To measure power in a coaxial line, this part must pick up roughly 0.75 V from the magnetic field of 10 A at 13.56 MHz. The line's 7 mm conductor, at 500 V rms, runs 19 mm below the underside of a 1.6 mm circuit board; two 1.7 mm holes in the board lie 20 mm apart along the line, 3 mm to one side of its axis. Below the board is a pocket 28 mm long and 13 mm deep that opens into the line's 16 mm bore. Production takes 1,200 a year, and the readings must repeat from unit to unit.

A staple of stiff wire is enough, and its shape repeats well off a wire bender. I use 1.5 mm copper, which fits the holes with 0.2 mm to spare and holds its position without a former once it is soldered. It is silver plated for low loss and easy soldering.

How far it hangs sets the signal. With the wire's centre 11 mm below the board, I estimate 0.9 nH to the line, to be confirmed on the bench. That gives 2π × 13.56 MHz × 0.9 nH × 10 A = 0.77 V.

At that depth the wire's surface is 4.3 mm from the live conductor, and the legs keep 3.25 mm from the pocket's ends. The corners have a 3 mm centreline radius, two wire diameters. The ends stand 1 mm above the board's top for soldering. The straight legs have no stop and slide in the holes, so the loop alone doesn't set its own depth, and the readings would not repeat. I therefore have each loop soldered with a spacer 10.25 mm thick and 12 mm long, clear of the bends, held between the board's underside and the wire, and taken out afterwards. The spacer doesn't keep the loop upright: 0.2 mm of play in a 1.6 mm board lets it lean about 7°, which swings the wire 1.5 mm sideways and changes the signal. So both legs are also pressed against a square block that stands on the board's underside, on the side away from the line's axis, until the solder has set. Spacer and block are soldering tools, so the model below has only the loop.

The part in FreeCAD (millimetres):

```python
"""Pickup loop."""

import math
import FreeCAD as App
import Part
from FreeCAD import Vector

PCB = 1.6
LOOP_WIRE = 1.5
LOOP_SPAN = 20
LOOP_DROP = 11  # to the wire's centre; a 10.25 mm spacer sets it during soldering
LOOP_R = 3
LOOP_TOP = PCB + 1


def make_pickup_loop():
    y = LOOP_SPAN / 2
    bend_y = y - LOOP_R
    bend_z = -LOOP_DROP + LOOP_R
    d = LOOP_R * math.sqrt(0.5)

    start = Vector(0, -y, LOOP_TOP)
    a = Vector(0, -y, bend_z)
    b = Vector(0, -bend_y, -LOOP_DROP)
    c = Vector(0, bend_y, -LOOP_DROP)
    e = Vector(0, y, bend_z)
    end = Vector(0, y, LOOP_TOP)

    path = Part.Wire([
        Part.LineSegment(start, a).toShape(),
        Part.Arc(a, Vector(0, -bend_y - d, bend_z - d), b).toShape(),
        Part.LineSegment(b, c).toShape(),
        Part.Arc(c, Vector(0, bend_y + d, bend_z - d), e).toShape(),
        Part.LineSegment(e, end).toShape(),
    ])
    profile = Part.Wire(Part.Circle(start, Vector(0, 0, 1), LOOP_WIRE / 2).toShape())
    return path.makePipeShell([profile], True, False)


result = make_pickup_loop()
Part.show(result)
```
